Two servo drives of 0.5 kg each, and the cables to them, are carried on this piece just above the floor of a pallet cart, and it leads the drives' heat away. From the cart's centreline and mid-length, the drives are centred at (-130, 470) and (35, 470) with feet 120 x 92 mm apart for M4; M4 weld nuts stand at (-140, 312), (90, 314), (-222, 530) and (96, 400); cables run lengthwise at x = -215, -172 and -78, and across at y = 532. Walls stand at x = -240 and 130 and at y = 613, the air is dry, and 300 are needed a year.

Everything here screws down onto one level, so a flat plate does it: 342 x 244 mm, laser-cut from 4 mm galvanised sheet, with at least 6 mm to the walls. At 4 mm the sheet holds nearly six turns of an M4 thread. The drives' eight holes can therefore be tapped straight into it, without nuts that nobody could reach underneath. The same thickness spreads the drives' heat.

Four 4.5 mm holes match the weld nuts. The cables are tied down at five places. At each, two 4 x 8 mm slots leave an 8 mm bridge for a cable tie, four for the lengthwise cables and one for those that cross at the back. Zinc coating is enough in dry air, and leaves bare metal under the drives. The corners are rounded to 6 mm.

CAD program (CadQuery, mm):

```python
"""Drive tray."""

import cadquery as cq

CLEAR = {3: 3.4, 4: 4.5, 5: 5.5, 6: 6.6, 8: 9, 10: 11}  # ISO 273 medium
SIGNAL_LANE = -215
MOTOR_LANE = -172
POWER_LANE = -78
TRAY_T = 4
DRIVES_AT = [(-130, 470), (35, 470)]
DRIVE_FEET = (120, 92)


def grid(x_pitch, y_pitch, centre=(0, 0)):
    """The four corners of a bolt pattern."""
    return [(centre[0] + i * x_pitch / 2, centre[1] + j * y_pitch / 2) for i in (-1, 1) for j in (-1, 1)]


DRIVE_SCREWS = [p for centre in DRIVES_AT for p in grid(*DRIVE_FEET, centre)]
# tapped: holes by thread; bridges take the looms' cable ties
DRIVE_TRAY = {
    "x": (-234, 108),
    "y": (300, 544),
    "bolts": [(-140, 312), (90, 314), (-222, 530), (96, 400)],
    "tapped": {4: DRIVE_SCREWS},
    "bridges": [(SIGNAL_LANE, 330), (SIGNAL_LANE, 470), (MOTOR_LANE, 330), (POWER_LANE, 360)],
    "cross_bridges": [(-50, 532)],
}
BRIDGE_SLOT, BRIDGE_W = (4, 8), 8


def pierce(points, d):
    return cq.Workplane("XY").pushPoints(points).circle(d / 2).extrude(TRAY_T)


def window(points, size, radius):
    return cq.Workplane("XY").pushPoints(points).rect(*size).extrude(TRAY_T).edges("|Z").fillet(radius)


sizes = DRIVE_TRAY
(x0, x1), (y0, y1) = sizes["x"], sizes["y"]

plate = (
    cq.Workplane("XY")
    .moveTo((x0 + x1) / 2, (y0 + y1) / 2)
    .rect(x1 - x0, y1 - y0)
    .extrude(TRAY_T)
    .edges("|Z")
    .fillet(6)
)
plate = plate.cut(pierce(sizes["bolts"], CLEAR[4]))
for d, points in sizes["tapped"].items():
    plate = plate.cut(pierce(points, d))
plate = plate.cut(
    window([(x + s * (BRIDGE_W + BRIDGE_SLOT[0]) / 2, y) for x, y in sizes["bridges"] for s in (-1, 1)], BRIDGE_SLOT, 1)
)
for x, y in sizes["cross_bridges"]:
    plate = plate.cut(window([(x, y + s * (BRIDGE_W + BRIDGE_SLOT[0]) / 2) for s in (-1, 1)], BRIDGE_SLOT[::-1], 1))

result = plate
```
